- Slides in a gripper's head and carries one finger. Heights count from the robot's tool face; x and y from the gripper's axis, with the jaw shut.
- Channel along x: y = 8.95 to 16.05 mm, floor at 81 mm; above 84 mm it is open in to y = 6 mm. It ends at x = ±27 mm.
- Cover plate from 93.5 to 95 mm, with a slot at y = 8.7 to 16.3 mm from x = −6 mm outward.
- Pinion on the axis: module 0.8, 18 teeth, 85 to 93 mm high.
- Stop pin: 3 mm, at x = 0, y = 12.5 mm, 2 mm above the floor. Stroke: 18.5 mm outward.
- Finger: two M2.5 screws at x = −2.5 and 4.5 mm, y = 12.5 mm; it must clear the plate.
- 50 N along x on the finger, at y = 0 and 120 mm high; 90 N at the teeth.
- 2,000 a year.

One piece of steel serves as slide, rack and finger mount, so nothing can work loose between them. It is 7 mm wide in a 7.1 mm channel.

The length follows from the stroke. The teeth must reach 18.5 mm behind the pinion's axis and some way beyond, so the rack runs from −25.1 to 7.5 mm. Fully open it ends at 26 mm, still inside the channel. The teeth stand on a ledge above 85 mm, level with the pinion.

A post 13 mm long rises through the slot to 95.3 mm and holds the finger 0.3 mm off the plate. At its neck the finger's force gives 50 × 26.5 = 1,325 N mm over about 178 mm³, or 7 MPa in bending. The force acts 12.5 mm to the side of the post's middle, so it also twists the neck: 50 × 12.5 = 625 N mm, or about 4 MPa in shear. Together that is 10 MPa at most, which the steel bears easily.

A groove underneath, 21.5 mm long, meets the stop pin at both ends of the stroke. The part is milled from pre-hardened 42CrMo4; the teeth are cut with a form cutter, then induction hardened against wear.

CAD program (CadQuery, mm):

```python
"""Rack jaw. Its teeth and guide faces run in lithium grease with PTFE, NLGI 2."""

import math
import cadquery as cq

PITCH = {2.5: 0.45, 3: 0.5, 4: 0.7, 6: 1, 8: 1.25}
THREAD_DEPTH = {2.5: 6, 3: 8}
DOWEL = 3
HEAD_TOP = 93.5
FACE_TOP = 95
STOP_GROOVE = 2.5
TOOTH = 0.8
TEETH = 18
BACKLASH = 0.06
PINION_FOOT = 85
PITCH_RADIUS = TOOTH * TEETH / 2
RACK_ENDS, POST_START, GUIDE, GUIDE_FLOOR, TEETH_FLOOR, PLAY = (-25.1, 7.5), -5.5, (9, 16), 81, 84, 0.05  # jaw shut
GUIDE_MIDDLE, POST_TOP = sum(GUIDE) / 2, FACE_TOP + 0.3
FINGER_SCREWS = ((-2.5, GUIDE_MIDDLE), (4.5, GUIDE_MIDDLE))
JAW_STROKE = 18.5


def tapped(body, points, size, depth, z):
    """Blind threads into a face, each with the run-out of its tap drill."""
    return (
        body.copyWorkplane(cq.Workplane("XY", origin=(0, 0, z)))
        .pushPoints(points)
        .hole(size, depth)
        .pushPoints(points)
        .hole(size - PITCH[size], depth + 3 * PITCH[size])
    )


def stop_groove():
    """The stop pin meets its ends when the jaw is shut and when it is open."""
    return (
        cq.Workplane("XY", origin=(0, 0, GUIDE_FLOOR))
        .center(-JAW_STROKE / 2, GUIDE_MIDDLE)
        .slot2D(JAW_STROKE + DOWEL, DOWEL + 0.3)
        .extrude(STOP_GROOVE)
    )


(tail, nose), step, slope = RACK_ENDS, math.pi * TOOTH, math.tan(math.radians(20))


def gap(height):
    return step / 4 + BACKLASH / 2 + height * slope


def block(x, y, z0, z1):
    return cq.Workplane("XY", origin=(x, y, z0)).box(nose - x, GUIDE[1] - y, z1 - z0, centered=False)


tooth_gaps = (
    cq.Sketch()
    .push([(k * step, PITCH_RADIUS) for k in range(-10, 4)])
    .polygon([
        (-gap(1), -1),
        (gap(1), -1),
        (gap(-1.25 * TOOTH), 1.25 * TOOTH),
        (-gap(-1.25 * TOOTH), 1.25 * TOOTH),
        (-gap(1), -1),
    ])
)

rack = (
    block(tail, GUIDE[0], GUIDE_FLOOR + PLAY, HEAD_TOP - PLAY)
    .union(block(tail, PITCH_RADIUS - TOOTH, PINION_FOOT, HEAD_TOP - PLAY))
    .union(block(POST_START, GUIDE[0], PINION_FOOT, POST_TOP))
    .cut(cq.Workplane("XY", origin=(0, 0, TEETH_FLOOR)).placeSketch(tooth_gaps).extrude(20))
    .cut(stop_groove())
)

result = tapped(rack, FINGER_SCREWS, 2.5, THREAD_DEPTH[2.5], POST_TOP)
```
